A resin-soaked aramid band, 0.4 mm thick, holds the magnets on a servo motor's rotor. This part clamps one edge of the band so that it can't lift or fray.

- Datum: the end face of the rotor's end-plate rim, on the shaft axis.
- The rim is 70 mm outside and 64 mm inside; its straight part is 6 mm long.
- The band lies on the rim and ends 1 mm short of the face.
- The ring goes on over the band before the rotor is soaked in epoxy and cured.
- The rotor is pushed through a stator bore of 74 mm.
- Speed 4,500 rpm, 100 °C and more.
- It sits beside the magnets and must not draw off their field.
- 20,000 a year, two to a motor.

Next to the magnets the ring has to be non-magnetic, so it is stainless 304, turned from tube, parted off and tumbled.

Over the band the rim measures 70.8 mm. The ring's bore is 0.09 mm smaller and is shrunk on. It grips the band over 3.9 mm, and its mouth opens by 0.3 mm a side so that it doesn't scrape the fibres. A 1 mm lip reaches in over the rim's face; it stops the ring at the right depth and covers the band's cut edge.

Outside it is 72.8 mm, which passes the stator bore with 0.6 mm a side and leaves a wall of about 1 mm.

If the ring took all the interference, its stress would be 193 GPa × 0.09 / 70.8 = 245 MPa, above the yield of soft 304. The band gives way for part of it, so the fit has to be proved on samples.

CAD program (FreeCAD, mm):

```python
"""Band ring."""

import FreeCAD as App
import Part
from FreeCAD import Vector

BAND_SHRINK = 0.09
CORE_FLAT = 32
MAGNET_T = 4
ROTOR_R = CORE_FLAT + MAGNET_T
BAND_T = 0.4
END_RIM_R = 35
END_RIM_INSIDE_R = 32
BAND_RING_H, BAND_RING_T = 6.5, 1


def section(points):
    """Half a section through (radius, z) corners, to be revolved about Z."""
    corners = [Vector(r, 0, z) for r, z in points]
    return Part.Face(Part.makePolygon(corners + corners[:1]))


def band_ring_bore():
    """From the mouth to the lip."""
    grip = END_RIM_R + BAND_T - BAND_SHRINK / 2
    return [(grip + 0.3, BAND_RING_T - BAND_RING_H), (grip, BAND_RING_T - BAND_RING_H + 0.6), (grip, 0), (END_RIM_INSIDE_R, 0), (END_RIM_INSIDE_R, BAND_RING_T)]


ring = section([*band_ring_bore(), (ROTOR_R + BAND_T, BAND_RING_T), (ROTOR_R + BAND_T, BAND_RING_T - BAND_RING_H)]).revolve(Vector(0, 0, 0), Vector(0, 0, 1), 360)

result = ring
Part.show(result)
```
